A hollow steel spindle ends in a four-jaw collet that must grip the 5 mm shaft of a surgical instrument against a peak torque of 0.8 N m, yet let go by hand tools without power. From the face of the carriage that holds it, the collet has an M8 x 0.5 thread from 7 to 14 mm, then an outside taper of 8 degrees a side that starts at 7.4 mm diameter, 16.5 mm down, and ends at 20 mm. This part closes the jaws. A motor's round side stands 7.5 mm from the axis, and the carriage's underside is 6.35 mm down. Instruments are changed often; two of these are made a year.

Closing the jaws takes a matching 8 degree cone drawn up by the thread, so both are bored in one turned piece. The thread is 7 mm long. The cone narrows to about 6.1 mm at the nose, which still lets the 5 mm shaft through.

Fingers alone won't reach the needed grip. The upper 8 mm is therefore round, for running the nut up by hand, and the last 5 mm is a hexagon, 11 mm across flats, for an open-end spanner. At 1.5 N m, with cone and thread greased and the jaws dry, I estimate a hold of 0.95 N m, still to be tested.

The round part is 14 mm across, which leaves 0.5 mm to the motor. That is as large as the place allows, and the spanner has to come from the open side.

Phosphor bronze slides on the steel thread and taper without seizing, which matters on a joint that is undone so often.

The part in OpenSCAD (millimetres):

```openscad
/* Collet nut. */

$fn = 96;

eps = 0.01;

LEAD_IN = 0.3;
B688 = [8, 16, 10.6];
COLLET_CONE = -16.5;
COLLET_D = 7.4;
COLLET_ANGLE = 8;
COLLET_PITCH = 0.5;
// knurled down to the waist, for the fingers
COLLET_NUT_D = 14;
COLLET_NUT_TOP = -8;
COLLET_NUT_WAIST = -16;
COLLET_NUT_END = -21;
COLLET_NUT_THREAD = 7;
// its nose is a hexagon for an 11 mm open-end spanner
COLLET_NUT_FLATS = 11;
COLLET_NUT_CHAMFER = 1;

function collet_cone(z) = [COLLET_D / 2 + (z - COLLET_CONE) * tan(COLLET_ANGLE), z];

COLLET_NUT = [
    [COLLET_NUT_FLATS / 2 - LEAD_IN, COLLET_NUT_END],
    [COLLET_NUT_D / 2, COLLET_NUT_END + COLLET_NUT_CHAMFER],
    [COLLET_NUT_D / 2, COLLET_NUT_TOP - LEAD_IN],
    [COLLET_NUT_D / 2 - LEAD_IN, COLLET_NUT_TOP]
];
COLLET_NUT_CORE = B688[0] - COLLET_PITCH;  // M8 x 0.5
COLLET_NUT_BORE = [
    collet_cone(COLLET_NUT_END - eps),
    collet_cone(COLLET_CONE + (COLLET_NUT_CORE - COLLET_D) / 2 / tan(COLLET_ANGLE)),
    [COLLET_NUT_CORE / 2, COLLET_NUT_TOP + eps]
];

// Solid turned from its outline (radius, z), closed along the axis.
module turned(outline) {
    rotate_extrude()
        polygon(concat(
            [[0, outline[0][1]]],
            outline,
            [[0, outline[len(outline) - 1][1]]]
        ));
}

// Everything around the spanner hexagon, from the nose up to the waist.
module spanner_flats() {
    translate([0, 0, COLLET_NUT_END - eps])
        linear_extrude(COLLET_NUT_WAIST - COLLET_NUT_END + eps)
            difference() {
                circle(COLLET_NUT_D);
                rotate(30)
                    circle(COLLET_NUT_FLATS / 2 / cos(30), $fn = 6);
            }
}

difference() {
    turned(COLLET_NUT);
    turned(COLLET_NUT_BORE);
    translate([0, 0, COLLET_NUT_TOP - COLLET_NUT_THREAD])
        cylinder(d = B688[0], h = COLLET_NUT_THREAD + 2 * eps);
    spanner_flats();
}
```
